- This piece joins a wire guard to the sliding bridge below it, in a stator winding machine.
- Datum: the lower of two M3 clearance holes in the bridge's upright angle. The second hole is 12 mm above it.
- The guard has two M3 slots, 49 and 70 mm above the datum on the same vertical line. Its mounting pad is 15 mm wide.
- The angle lies against the back of this piece and the guard against its front.
- The guard's tip reaches 53 mm to one side, level with a point 52 mm above the datum. It must stay clear of a stator 1 mm away.
- Load: the winding wire can push the tip with up to 4 N, square to the mounting face.
- Indoors; 40 a year; no special tooling.

All four holes lie on one line, and both neighbours have flat faces, so a flat strip does the job without a bend. It is laser-cut from 2 mm aluminium, 83 x 15 mm, as wide as the guard's pad. The 3.4 mm holes sit 6, 18, 55 and 76 mm from the lower end. The guard's own slots give the adjustment, so these stay round.

Bending is mild. At the upper angle hole, 4 N x 40 mm acts on 11.6 x 2 mm of metal, which gives 21 MPa.

Twist matters more, because the tip stands far to the side. Over the 37 mm between angle and guard bolts, 4 N x 53 mm turns the strip 0.008 rad. That moves the tip about 0.4 mm, and bending adds about 0.1 mm. Both fit in the 1 mm gap, but they use half of it.

The part in FreeCAD (millimetres):

```python
"""Guard strap, drawn lying flat.

x runs up the strip from its lower end, so the datum hole is at x = 6; the back is at z = 0.
BRIDGE_TOP, STRAP_Z and GUARD_BOLTS are heights above the machine's bed, where the datum hole is at 98.
"""

import FreeCAD as App
import Part
from FreeCAD import Vector

SHEET = 2
CORNER_R = 1
CLEAR = {2: 2.4, 3: 3.4, 4: 4.5, 5: 5.5, 8: 9}  # clearance holes by thread
BRIDGE_TOP = 87
GUARD_ANGLE_HOLES = (11, 23)
STRAP_W, STRAP_Z, GUARD_BOLTS = 15, (92, 175), (147, 168)


def holes(diameter, spots):
    return [Part.makeCylinder(diameter / 2, SHEET + 2, Vector(x, y, -1)) for x, y in spots]


low, high = STRAP_Z
strap = Part.makeBox(high - low, STRAP_W, SHEET, Vector(0, -STRAP_W / 2, 0))
strap = strap.makeFillet(CORNER_R, [e for e in strap.Edges if e.BoundBox.ZLength > SHEET / 2])
strap = strap.cut(holes(CLEAR[3], [(BRIDGE_TOP + step - low, 0) for step in GUARD_ANGLE_HOLES] + [(z - low, 0) for z in GUARD_BOLTS]))

result = strap
Part.show(result)
```
